Job: join a bent crank rod to the top of a jack's screw. Heights are from the top face of the washer that it stands on.
- Screw journal: 12 mm across, its flat end at 14 mm, with a 4 mm cross hole at 6 mm for a spring pin 18 mm long.
- Crank rod: 12 mm steel, on the same axis, coming from above; its lowest 31 mm are straight. It never has to come off.
- Washer: steel, 37 x 3 mm with a 13 mm hole. It must be fixed to this part with a watertight joint all round.
- The hand pushes with 53 N at a radius of 90 mm, 135 mm up.
- The cross holes must line up at assembly without measuring.
- Used outdoors. Quantity: 50,000 a year.

A sleeve with a web across it does both jobs. The lower bore, 12.1 mm and 14 mm deep, takes the journal. The web lands on the journal's end and so brings both pin holes to one height. The web is 3 mm thick, and above it an 8 mm deep socket holds the rod for welding.

The outside is 18 mm, the length of the pin, which leaves a wall of about 3 mm. The torque is 53 N x 90 mm = 4.8 N m, so the pin pushes with about 400 N on each side. The sleeve is 25 mm tall and has a 2.5 mm cone at its top.

It is cold-formed in C10C, cupped from both ends so that the web simply stays in, and then cross-drilled. The steel welds well to rod and washer, and the three are plated together.

CAD program (OpenSCAD, mm):

```openscad
// Crank boss. Its web seats on the journal's end, which brings the pin holes to one height, and carries the rod.

$fn = 96;

BOSS_D = 18;
BOSS_L = 25;
BOSS_CONE = 2.5;
BOSS_BORE = 12.1;
JOURNAL_IN = 14;
ROD_IN = 8;
CRANK_PIN_D = 4;
CRANK_PIN_AT = 6;

eps = 0.01;

module boss() {
    difference() {
        rotate_extrude()
            polygon([
                [0, 0],
                [BOSS_D / 2, 0],
                [BOSS_D / 2, BOSS_L - BOSS_CONE],
                [BOSS_D / 2 - BOSS_CONE, BOSS_L],
                [0, BOSS_L]
            ]);
        translate([0, 0, -eps])
            cylinder(d = BOSS_BORE, h = JOURNAL_IN + eps);
        translate([0, 0, BOSS_L - ROD_IN])
            cylinder(d = BOSS_BORE, h = ROD_IN + eps);
    }
}

module crank_pin() {
    translate([0, 0, CRANK_PIN_AT])
        rotate([90, 0, 0])
            cylinder(d = CRANK_PIN_D, h = 2 * BOSS_D, center = true);
}

difference() {
    boss();
    crank_pin();
}
```
